Three lamp ballasts on 230 V sit in a closed bay inside a mobile robot, and they come out through the floor. Design the cover for that opening, 50 a year.

The opening is 214 x 62 mm, in a painted steel tray whose underside is 22 mm above the ground. Four M4 threads lie on a 230 x 40 mm rectangle about its centre, and their nuts sit in unpainted metal. The robot crosses 12.5 mm door sills, so cover and screw heads together may hang down 8 mm at most. The cover carries no load, but it must be earthed through its fixings. Floors are mopped.

Earthing decides the finish. Paint would insulate the cover, so it stays bare, and bare steel would rust over mopped floors. I use 2 mm 5052 aluminium, laser-cut and deburred, with no coating. The screws then connect it to the tray without a separate wire.

The plate measures 244 x 70 mm. That laps the opening by 15 mm at each end, where the screws are, and by 4 mm along the sides. Four 4.5 mm holes match the threads.

A flat plate with button-head screws hangs down 2 + 2.2 = 4.2 mm, about half of what the sills allow, so it needs no recess. The corners have a 4 mm radius.

The model, in CadQuery:

```python
"""Floor hatch. Bare, so that its screws earth it."""

import cadquery as cq

FLOOR_HATCH = (244, 70)
FLOOR_HATCH_PITCH = (230, 40)
SHELF_T = 2
CLEAR = {3: 3.4, 4: 4.5, 5: 5.5, 6: 6.6}

hatch = (
    cq.Workplane("XY")
    .rect(*FLOOR_HATCH)
    .extrude(SHELF_T)
    .edges("|Z")
    .fillet(4)
    .faces(">Z")
    .workplane(origin=(0, 0, SHELF_T))
    .rarray(*FLOOR_HATCH_PITCH, 2, 2)
    .hole(CLEAR[4])
)

result = hatch
```
